- Gives a small floor robot grip on tiles, wood and short rugs, wet or dry.
- Wheel: ABS rim, 54.0 mm across at its middle plane and 53.4 at both edges, 17.7 wide. Its rim is about 2 thick, closed by a web on one side and open on the other, toward the gear case. The axle is 33.5 above the floor.
- Room, from the wheel's middle plane: a fixed wall 11.5 mm away on one side, a gear case 10.0 mm away on the other.
- Load: up to 19 N of weight. Torque 0.18 N m rated and 0.5 peak, so 15 N at the tread. 80 rpm.
- The tread is directional and must point the same way on the left and right wheels.
- 100,000 a year, half for each side.

The axle height sets the outside at 67 mm, which leaves 6.5 mm of rubber over the rim. The width is 18.5 mm, so it clears the gear case by 0.75 mm and the wall by 2.25.

TPE is moulded straight over the ABS wheel, so nobody has to stretch or glue a tyre. The rim is 0.3 mm higher in the middle than at its edges, and the matching bore keeps the tyre from creeping sideways. The bore is alike on both sides. The wheel can therefore go into the mould either way round, and one tool serves left and right. The core that fills the wheel's open side and backs its thin rim against the pressure has to change over to the other half of the tool with it.

The tread has 28 pitches: chevrons in the middle and slanted blocks at the sides, parted by two grooves 2 mm deep. The edges bite into rug pile and the grooves give water somewhere to go. The gaps are 2.6 mm wide at the surface and narrow inward, which helps the soft rubber leave the four segments that form the tread.

CAD program (build123d, mm):

```python
"""Tyre. A band of chevrons between two rows of slanted side blocks. Its bore is alike on both sides, so that one mould gives the left and the right one."""

import math
from build123d import *

DRAFT = 0.6  # degrees, the default of lean; the tyre does not use it
SIDES = (1, -1)  # signs for the two sides of a gap and of the tread
TYRE_D = 67
TYRE_W = 18.5
WHEEL_RIM_D = 54
TREAD_BLOCKS = 28
TREAD_W, TREAD_DEPTH, TREAD_GROOVE_Z, TREAD_GROOVE_W = 16.5, 2, 3.9, 1.8  # two grooves part the centre band from the side blocks
TREAD_GAP, TREAD_GAP_DEPTH, TREAD_SLANT, TREAD_STAGGER, TREAD_FLARE = 2.6, 1.8, 30, 1, 26  # between blocks, wide and deep; degrees of the chevrons; the side blocks are set on round the tyre by so much; degrees of their flanks


def lean(height, angle=DRAFT):
    return abs(height) * math.tan(math.radians(angle))


def poly(*corners):
    """A face through corners (x, y) or, rounded, (x, y, radius)."""
    spots, ends = [Vector(*c[:2]) for c in corners], []
    for k, (spot, corner) in enumerate(zip(spots, corners)):
        if len(corner) < 3 or not corner[2]:
            ends.append((spot,))
            continue
        back, on = (spots[k - 1] - spot).normalized(), (spots[(k + 1) % len(spots)] - spot).normalized()
        half = math.radians(back.get_angle(on)) / 2
        reach = corner[2] / math.tan(half)
        ends.append((spot + back * reach, spot + (back + on).normalized() * (corner[2] / math.sin(half) - corner[2]), spot + on * reach))
    edges = []
    for here, there in zip(ends, ends[1:] + ends[:1]):
        edges += [Edge.make_three_point_arc(*here)] if len(here) == 3 else []
        edges.append(Edge.make_line(here[-1], there[0]))
    face = Face(Wire(edges))
    return face if face.normal_at().Z > 0 else -face


def disc(at, d):
    return Face(Wire.make_circle(d / 2, Plane(origin=(*at, 0))))


def prism(outline, root, tip, draft=0):
    """The outline stands at the height root and runs to tip, narrowing by its draft."""
    solid = Solid.extrude(outline.faces()[0].moved(Pos(0, 0, root)), (0, 0, tip - root))
    if not draft:
        return solid
    return solid.draft([f for f in solid.faces() if abs(f.normal_at().Z) < 0.5], Plane((0, 0, root), z_dir=(0, 0, tip - root)), draft)


def rod(at, d, root, tip, draft=0):
    return prism(disc(at, d), root, tip, draft)


def cut(*solids):
    add(list(solids), mode=Mode.SUBTRACT)


ORIGIN = (0, 0)


def tread_gap(*path):
    """The gap between two blocks, along points (round the tyre, across it)."""
    r, sections = TYRE_D / 2, []
    for depth in (-1, TREAD_DEPTH + 0.2):
        half = TREAD_GAP / 2 - depth * math.tan(math.radians(TREAD_FLARE))
        sections.append(Wire.make_polygon([(r - depth, u + s * half, z) for s in SIDES for u, z in path[::s]]))
    return Solid.make_loft(sections, ruled=True)


half, r, rim, floor = TYRE_W / 2, TYRE_D / 2, WHEEL_RIM_D / 2, TYRE_D / 2 - TREAD_DEPTH
mouth, foot, z = TREAD_GROOVE_W / 2, TREAD_GROOVE_W / 2 - 0.35, TREAD_GROOVE_Z
flank = [(rim - 0.3, half - 0.4), (rim + 0.1, half), (floor - 1.5, half, 4), (r, TREAD_W / 2, 1), (r, z + mouth, 0.4), (floor, z + foot), (floor, z - foot), (r, z - mouth, 0.4)]
with BuildPart() as tyre:
    with BuildSketch(Plane.XZ):
        add(poly((rim, 0), *flank, *((p[0], -p[1], *p[2:]) for p in flank[::-1])))
    revolve(axis=Axis.Z)
    inner, outer = z - mouth - 0.3, z + mouth + 0.3  # the gaps run square into the grooves, which blunts the corners of the blocks
    wing, edge = lean(inner, TREAD_SLANT) / 2, lean(TREAD_W / 2 - 0.4 - outer, TREAD_SLANT)
    side = [(wing + TREAD_STAGGER, z), (wing + TREAD_STAGGER, outer), (wing + TREAD_STAGGER - edge, TREAD_W / 2 - 0.4), (wing + TREAD_STAGGER - edge, half + 0.5)]
    paths = [[(wing, -z), (wing, -inner), (-wing, 0), (wing, inner), (wing, z)], *([(u, s * v) for u, v in side] for s in SIDES)]
    gaps = [tread_gap(*path) - rod(ORIGIN, TYRE_D - 2 * TREAD_GAP_DEPTH, -TYRE_W, TYRE_W) for path in paths]
    cut(*(Rot(0, 0, k * 360 / TREAD_BLOCKS) * gap for k in range(TREAD_BLOCKS) for gap in gaps))

result = tyre.part
```
